This part joins a drone's motor, controller and light to its carbon arm tube. Datum: the tube's axis under the motor shaft; x outward, z up.

- Tube: 40 -0.1 mm outside, 37 mm bore, ends at x = 10, cross-drilled 3.2 mm at x = 0. It may neither play nor turn.
- Motor: foot at z = 29, spigot 42 mm across and 2 mm deep, four M4 at x ±13, y ±31.4.
- Controller: underside at z = 18.5, two M3 at x = -45, y ±22.2.
- Lens: 32 mm across, coaxial, inner end at x = 33.9; its two barbs reach 33.4 mm across at x = 36. A foam ring 30.6 mm across and 2 mm thick seals behind it, squeezed to 1.4 mm.
- Leads up to 4.2 mm thick pass above the tube. Three turn back into its bore; four end beside its crown in connectors up to 6.2 mm thick and 24 mm long, three for the motor and one for the light, whose 6 mm plug is fed in from the lens's side.
- Load: 186 N upward and 6.4 N m about the shaft.
- A cover, underside plate, light board and lead clamp are screwed on too. Hosed down.
- 3,000 a year, at low cost.

One piece has to line up tube, motor, controller and lens. At 3,000 a year I die-cast it in A380, with slides for the tube's bore and the lens socket, and machine the seats, holes and slits.

The tube sits in a 40.05 mm bore, 47 mm long, with the motor's axis inside that length. Thrust then bends the tube at the mouth with only 186 N × 37 mm = 6.9 N m. A 3 mm slit underneath and three M3 screws close the bore on the tube. Their lugs run up into the side walls, so the 2.5 mm barrel wall carries the screws' pull alone only over the crown. At 1 kN a screw that is 3,000 N / (2.5 mm × 49 mm) = 24 MPa of tension, and A380 yields near 160 MPa. M3 holes on both sides take screws into the cross-drilling.

Ribbed shelves 6 mm thick reach out to the motor's screws, and a register 2.3 mm deep centres its spigot. Beside the barrel's crown are gutters for the leads, and in front of it a bay where they turn. The lens bore has a ledge, a groove for the barbs and a slot below for prying and drainage.

CAD program (CadQuery, mm):

```python
"""Mount."""

import math
import cadquery as cq

DRAFT = 1
LEAD_IN = 0.5
STOCK = 0.35
SLOPE = math.tan(math.radians(DRAFT))
PITCH = {2.5: 0.45, 3: 0.5, 4: 0.7, 5: 0.8}  # ISO metric coarse
CLEAR = {3: 3.4, 4: 4.5, 5: 5.5}
TUBE_Z = 27
SEAM_Z = 54
FOOT_Z = 56
TUBE_END = 10
REGISTER_D = 42
FOOT_R = 34
FOOT_ANGLES = (67.5, 112.5, 247.5, 292.5)
BARREL_R, BORE_D, STOP_D, MOUNT_REAR, BARREL_END, FRONT_X, FRONT_T = 22.5, 40.05, 37, -37, 12.5, 32.5, 4
SEAT_TOP, REGISTER_DEPTH, SHELF_Z, SHELF_X, SHELF_Y = FOOT_Z - TUBE_Z, 2.3, 23, 18.5, 36.5
CAST_TOP = SEAT_TOP + STOCK
WALL_Y, WALL_IN_Y, WALL_FOOT, GUTTER_Z, FRONT_TOP = 23.4, 19.6, -4, 14, 19
LUG_X, LUG_Y, LUG_Z, LUG_FLANK, SLIT_W = -17, 11, -25.5, ((11.1, -22.2), (21, -11)), 3
CLAMP_X = (-12, -3, 6)
CLAMP_Y = 8
CLAMP_Z = -22.7
SPOT_D = 6
EAR_X, EAR_Y, EAR_R, EAR_T = -45, 22.2, 3.6, 4.5
CHIN_X, CHIN_Y, CHIN_Z, CHIN_T = 22.5, 10, -22.5, 6
SOCKET_D, SOCKET_OUT_D, SOCKET_L, GROOVE_D, GROOVE_X, GROOVE_W = 32.8, 36, 5.5, 33.9, 34.3, 2
LEDGE_D, PRY_W, PRY_X = 30.8, 4, 32.9  # the lens's seat, and a slot under it for a blade and for water
COVER_SCREW_X, COVER_SCREW_Z, COVER_SCREW_Y = (-33.5, 25.5), 23.5, 26
GRIP_X, GRIP_Y, GRIP_Z, GRIP_BOSS_Y, GRIP_BOSS_W = -27, 16.8, 22.5, 14.5, 6.4  # seats of the lead clamp
SKID_SCREWS = ((26, -5.5), (26, 5.5))
SEAL_SET = 1.4
LENS_X = FRONT_X + SEAL_SET
LIGHT_SCREWS = ((6.5, 6.5), (-6.5, -6.5))
LIGHT_PASS_D = 6.6
LIGHT_PASS = (-6.3, 6.3)
TRAY_Z = -8.5


def polar(r, degrees):
    return r * math.cos(math.radians(degrees)), r * math.sin(math.radians(degrees))


def outline(points, plane="XY", offset=0):
    """A closed polygon."""
    return cq.Workplane(plane).workplane(offset=offset).polyline(points).close()


def plate(x0, x1, y0, y1, z, radius=0):
    sketch = cq.Sketch().rect(abs(x1 - x0), abs(y1 - y0))
    if radius:
        sketch = sketch.vertices().fillet(radius)
    return cq.Workplane("XY", origin=((x0 + x1) / 2, (y0 + y1) / 2, z)).placeSketch(sketch)


def both_sides(points):
    return [*points, *[(-a, b) for a, b in reversed(points)]]


def turned(profile):
    """A solid of revolution about z from (radius, z) corners."""
    return outline(profile, "XZ").revolve(360, (0, 0, 0), (0, 1, 0))


def along_x(profile):
    """A solid of revolution about x from (x, radius) corners."""
    return outline(profile).revolve(360, (0, 0, 0), (1, 0, 0))


def drilled(at, along, d, depth, tap=0, tap_depth=0):
    """The cutter of a hole with its drill point; a thread is plain at its major diameter."""
    r, point = d / 2, d / 2 / math.tan(math.radians(59))
    thread = [(tap / 2, -0.3), (tap / 2, tap_depth), (r, tap_depth)] if tap else [(r, -0.3)]
    cutter = turned([(0, -0.3), *thread, (r, depth), (0, depth + point)])
    return cutter.val().moved(cq.Plane(origin=at, normal=along).location)


def tapped(at, along, m, thread, depth=None):
    return drilled(at, along, round(m - PITCH[m], 2), depth or thread + 3 * PITCH[m], m, thread)


FEET = [polar(FOOT_R, a) for a in FOOT_ANGLES]
EARS = [(EAR_X, s * EAR_Y) for s in (-1, 1)]
GRIP_SCREWS = [(GRIP_X, s * GRIP_Y) for s in (-1, 1)]
EAR_TOP = SEAM_Z + TRAY_Z - TUBE_Z
LOCK_Y, PAD_R = 24.5, 3.4
MOUNT_HOLES = [
    *[drilled((x, y, SEAT_TOP), (0, 0, -1), CLEAR[4], 7) for x, y in FEET],
    *[drilled((x, y, EAR_TOP), (0, 0, -1), CLEAR[3], 5.5) for x, y in EARS],
    *[tapped((x, s * COVER_SCREW_Y, COVER_SCREW_Z), (0, -s, 0), 3, 7.5) for x in COVER_SCREW_X for s in (-1, 1)],
    *[tapped((0, s * LOCK_Y, 0), (0, -s, 0), 3, 6) for s in (-1, 1)],
    *[tapped((x, y, GRIP_Z), (0, 0, -1), 2.5, 4) for x, y in GRIP_SCREWS],
    *[tapped((x, y, CHIN_Z), (0, 0, 1), 3, 7.2) for x, y in SKID_SCREWS],
    *[tapped((FRONT_X, y, z), (-1, 0, 0), 2.5, 5.6) for y, z in LIGHT_SCREWS],
    drilled((FRONT_X, *LIGHT_PASS), (-1, 0, 0), LIGHT_PASS_D, 5.5),
]
CLAMP_HOLES = [hole for x in CLAMP_X for hole in (drilled((x, -CLAMP_Y, CLAMP_Z), (0, 1, 0), 3.2, CLAMP_Y - 0.5),
                                                 tapped((x, -CLAMP_Y, CLAMP_Z), (0, 1, 0), 3, 17, 18))]


def mount_rooms():
    """The cable gutter beside the barrel's crown, and the bay where the leads turn back into the tube."""
    def trough(x, floor):
        return outline(both_sides([(WALL_IN_Y - (CAST_TOP - floor) * SLOPE, floor), (WALL_IN_Y, CAST_TOP)]), "YZ", x)

    gutter = (
        trough(MOUNT_REAR, GUTTER_Z).extrude(BARREL_END + 2 - MOUNT_REAR)
        .cut(along_x([(MOUNT_REAR - 1, 0), (MOUNT_REAR - 1, BARREL_R), (20, BARREL_R), (20, 0)]))
        .union(plate(BARREL_END - 0.9, FRONT_X - FRONT_T + 0.4, -WALL_IN_Y, WALL_IN_Y, CAST_TOP)
               .extrude(-(CAST_TOP + 27), taper=DRAFT))
        .union(trough(20, FRONT_TOP).extrude(FRONT_X - 20))
    )
    for s in (-1, 1):
        seat = plate(GRIP_X - GRIP_BOSS_W / 2, GRIP_X + GRIP_BOSS_W / 2, s * GRIP_BOSS_Y, s * WALL_Y, GRIP_Z, 1)
        gutter = gutter.cut(seat.extrude(-(GRIP_Z - GUTTER_Z + 1), taper=-DRAFT))
    return gutter


def mount_casting():
    bore = BORE_D / 2
    part = along_x([(MOUNT_REAR, 0), (MOUNT_REAR, BARREL_R), (BARREL_END + 1, BARREL_R), (BARREL_END + 1, 0)])
    # Side walls and the front plate
    wall = both_sides([(WALL_Y - (CAST_TOP - WALL_FOOT) * SLOPE, WALL_FOOT), (WALL_Y, CAST_TOP)])
    part = part.union(outline(wall, "YZ", MOUNT_REAR).extrude(FRONT_X - MOUNT_REAR))
    front = both_sides([(CHIN_Y, CHIN_Z), (SOCKET_OUT_D / 2 + 0.4, -8), (SOCKET_OUT_D / 2 + 0.6, WALL_FOOT + 1)])
    part = part.union(outline(front, "YZ", FRONT_X).extrude(-(FRONT_T + 1)))
    # Clamp lugs under the barrel; their flanks run up into the side walls, so that the barrel's thin wall carries the screws' pull alone only over the crown
    lugs = both_sides([(LUG_Y, LUG_Z), *LUG_FLANK, (WALL_Y - 0.6, WALL_FOOT + 0.2)])
    lug = (
        plate(LUG_X - 0.4, BARREL_END + 1, -WALL_Y - 1, WALL_Y + 1, 0).extrude(LUG_Z, taper=DRAFT)
        .intersect(outline(lugs, "YZ").extrude(-2 * LUG_X, both=True))
    )
    part = part.union(lug).cut(mount_rooms())
    part = part.union(plate(CHIN_X, FRONT_X - 1, -CHIN_Y + 0.2, CHIN_Y - 0.2, CHIN_Z, 1.5).extrude(CHIN_T, taper=DRAFT))
    for s in (-1, 1):
        # Shelves for the motor's feet, on ribs
        shelf = plate(-SHELF_X, SHELF_X, s * (WALL_Y - 2), s * SHELF_Y, CAST_TOP, 1)
        part = part.union(shelf.extrude(-(CAST_TOP - SHELF_Z), taper=DRAFT))
        for x in (-7, 7):
            rib = (
                plate(x - 1.4, x + 1.4, s * (WALL_Y - 2), s * SHELF_Y, SHELF_Z + 1).extrude(-14, taper=DRAFT)
                .intersect(outline([(s * 20, SHELF_Z + 2), (s * 36, SHELF_Z + 2), (s * 21, 11)], "YZ").extrude(20, both=True))
            )
            part = part.union(rib)
        # Pads for the cover's screws and for the screws that lock the tube; the rear ones carry the ears under the controller
        (rear, front), ear = COVER_SCREW_X, EAR_TOP - EAR_T
        for x0, x1, y, z, low in ((MOUNT_REAR - 1, rear + PAD_R, COVER_SCREW_Y, COVER_SCREW_Z, ear), (-PAD_R, PAD_R, LOCK_Y, 0, -PAD_R),
                                  (front - PAD_R, front + PAD_R, COVER_SCREW_Y, COVER_SCREW_Z, COVER_SCREW_Z - PAD_R)):
            pad = plate(x0, x1, s * (WALL_Y - 2), s * (y + (CAST_TOP - z) * SLOPE), CAST_TOP)
            part = part.union(pad.extrude(-(CAST_TOP - low), taper=DRAFT))
    part = part.cut(cq.Workplane("YZ", origin=(MOUNT_REAR, 0, 0)).rect(100, 100).extrude(-5))
    for x, y in EARS:
        part = part.union(
            cq.Workplane("XY", origin=(0, 0, EAR_TOP))
            .moveTo(MOUNT_REAR, y - EAR_R)
            .lineTo(x, y - EAR_R)
            .threePointArc((x - EAR_R, y), (x, y + EAR_R))
            .lineTo(MOUNT_REAR, y + EAR_R)
            .close()
            .extrude(-EAR_T)
        )
    # Lens socket
    mouth, ledge, socket = FRONT_X + SOCKET_L, LEDGE_D / 2 - STOCK, SOCKET_D / 2 - STOCK
    part = part.union(along_x([(FRONT_X, ledge - 0.05), (FRONT_X, SOCKET_OUT_D / 2 + 0.1), (mouth, SOCKET_OUT_D / 2), (mouth, socket),
                               (LENS_X + STOCK, socket - 0.1), (LENS_X + STOCK, ledge)]))
    # Cored bore, with the stop for the tube's end
    return part.cut(along_x([(MOUNT_REAR, 0), (MOUNT_REAR, bore - STOCK), (TUBE_END, bore - STOCK - 0.45), (TUBE_END, STOP_D / 2),
                             (BARREL_END + 2, STOP_D / 2 - 0.1), (BARREL_END + 2, 0)]))


bore, mouth = BORE_D / 2, FRONT_X + SOCKET_L
part = mount_casting()
# Arm socket for a 40 mm tube, and its slit
part = part.cut(along_x([(MOUNT_REAR, 0), (MOUNT_REAR, bore + LEAD_IN), (MOUNT_REAR + LEAD_IN, bore), (TUBE_END, bore), (TUBE_END, 0)]))
part = part.cut(plate(MOUNT_REAR - 1, BARREL_END + 1, -SLIT_W / 2, SLIT_W / 2, -17).extrude(-10))
# Seat and register for the motor
part = part.cut(cq.Workplane("XY", origin=(0, 0, SEAT_TOP)).rect(150, 150).extrude(5))
r, floor = REGISTER_D / 2, SEAT_TOP - REGISTER_DEPTH
part = part.cut(turned([(0, floor), (r, floor), (r, SEAT_TOP - LEAD_IN), (r + LEAD_IN, SEAT_TOP), (0, SEAT_TOP)]))
# Lens bore with the seal's recess, the ledge, the groove for the barbs and the pry slot
part = part.cut(along_x([(FRONT_X, 0), (FRONT_X, LEDGE_D / 2), (LENS_X, LEDGE_D / 2), (LENS_X, SOCKET_D / 2), (GROOVE_X, SOCKET_D / 2), (GROOVE_X, GROOVE_D / 2),
                         (GROOVE_X + GROOVE_W, GROOVE_D / 2), (GROOVE_X + GROOVE_W, SOCKET_D / 2), (mouth - LEAD_IN, SOCKET_D / 2),
                         (mouth, SOCKET_D / 2 + LEAD_IN), (mouth, 0)]))
part = part.cut(cq.Workplane("YZ", origin=(PRY_X, 0, -SOCKET_OUT_D / 2)).rect(PRY_W, SOCKET_OUT_D).extrude(SOCKET_L))
# Seats for the clamp screws' heads, open below, with a gusset between each two
part = part.cut(
    cq.Workplane("XZ", origin=(0, -CLAMP_Y, 0))
    .pushPoints([(x, CLAMP_Z - SPOT_D / 2) for x in CLAMP_X])
    .slot2D(2 * SPOT_D, SPOT_D, 90)
    .extrude(12)
)
for hole in MOUNT_HOLES + CLAMP_HOLES:
    part = part.cut(hole)

result = part
```
